Design the seat for a drone's lift motor at the end of a boom; 400 a year. Datum: the motor's axis at its mounting face.

- Motor: base 50 mm across, four M3 threads on a 25 mm circle. Its rotating bell is 66 mm across and starts 3.5 mm above the face. The shaft end needs a clear hole in the middle. Three phase leads leave downwards, 18 mm from the axis on the boom's side.
- Boom end: a flat flange, 32 × 32 mm, 30 mm from the motor's axis and centred 13.5 mm below the face. It has four 2.7 mm clearance holes on a 25 × 25 mm square, a 15 mm opening for the leads, and a 3 mm dowel 10.4 mm above its centre.
- Thrust 50 N upwards, torque 1.2 N·m, vibration from 87 turns a second.
- The motor must sit square to the boom each time it is refitted. Outdoors, -30 to +40 °C.

The motor face has to be square to the boom and stay so through vibration, so I mill the bracket from 6061-T6 in one piece. One set-up from below cuts pocket and gussets, a second cuts the motor's seat, and the flange is drilled and tapped in a jig.

The seat is a 46 mm disc, 3 mm thick. At the lead window only 20 mm of its width remains, and the disc alone would see 50 × 18.5 / 30 = 31 MPa there. That is bearable, but it would nod with every turn of the rotor. Two 3 mm gussets, sloping at 45° from the motor's axis to the foot of the flange, stiffen it. The leads drop between them and go straight into the 15 mm port.

The flange is 4 mm thick with M2.5 threads. It rises 2.5 mm above the seat, 1 mm short of the bell. A 3.02 mm hole slides over the dowel, which places the flange but cannot keep it from turning. The screws do that: the lower two have 0.1 mm of play each way, 26 mm from the dowel, so the motor can lean sideways by 0.1 / 26 = 0.004, or 0.2°. That turns only 0.2 of the 50 N sideways, which is harmless. Pocket corners have 5 mm radii for a stiff cutter.

The part in OpenSCAD (millimetres):

```openscad
// Motor bracket. Its origin is the middle of the motor's seat; the boom lies toward +x.

$fn = 96;
eps = 0.01;

mount_reach = 30;
flange = 32;
flange_t = 4;
flange_screws = 25;
sleeve_port = 15;
dowel_d = 3;
dowel_rise = 10.4;
motor_seat = 13.5;
plate_d = 46;
plate_t = 3;
gusset_t = 3;
gusset_fillet = 5;
motor_pcd = 25;
motor_lead = 18;

bracket_depth = motor_seat + flange / 2;
bracket_lip = flange / 2 - motor_seat;
flange_x = mount_reach - flange_t;
gusset_x = flange_x - bracket_depth + plate_t;

module rounded_rectangle(size, r) {
    offset(r) offset(delta = -r) square(size, center = true);
}

module bracket_outline() {
    offset(r = -gusset_fillet) offset(delta = gusset_fillet) {
        circle(d = plate_d, $fn = 192);
        translate([0, -flange / 2]) square([mount_reach, flange]);
    }
}

module bracket_pocket() {
    translate([flange_x - plate_d / 2, 0])
        rounded_rectangle([plate_d, flange - 2 * gusset_t], gusset_fillet);
}

module lead_window() {
    translate([motor_lead + 0.5, 0]) rounded_rectangle([9, 12], 3.5);
}

// Flange and gussets, seen from the side; the gussets reach into the plate
module side_profile() {
    polygon([
        [gusset_x, -plate_t],
        [flange_x, -bracket_depth],  // its slope is 45 degrees
        [mount_reach, -bracket_depth],
        [mount_reach, bracket_lip],
        [flange_x, bracket_lip],
        [flange_x, -plate_t / 2],
        [gusset_x, -plate_t / 2]
    ]);
}

difference() {
    union() {
        difference() {
            rotate([90, 0, 0])
                linear_extrude(flange, center = true) side_profile();
            translate([0, 0, -flange])
                linear_extrude(flange) bracket_pocket();
        }
        translate([0, 0, -plate_t])
            linear_extrude(plate_t) bracket_outline();
    }

    // Motor: lead, boss and screws
    translate([0, 0, -plate_t - eps]) {
        linear_extrude(plate_t + 2 * eps) lead_window();
        cylinder(r = 5.5, h = plate_t + 2 * eps);
        for (a = [45 : 90 : 315])
            rotate([0, 0, a]) translate([motor_pcd / 2, 0, 0])
                cylinder(r = 1.7, h = plate_t + 2 * eps);
    }

    // Flange: sleeve port and screws
    translate([mount_reach, 0, -motor_seat]) {
        rotate([0, 90, 0])
            cylinder(d = sleeve_port, h = 2 * flange_t + 1, center = true);
        for (y = [-1, 1], z = [-1, 1])
            translate([0, y * flange_screws / 2, z * flange_screws / 2])
                rotate([0, 90, 0])
                    cylinder(r = 1.25, h = 2 * flange_t + 3, center = true);
    }

    // Dowel
    translate([motor_lead, 0, dowel_rise - motor_seat])
        rotate([0, 90, 0])
            cylinder(d = dowel_d + 0.02, h = mount_reach - motor_lead + eps);
}
```
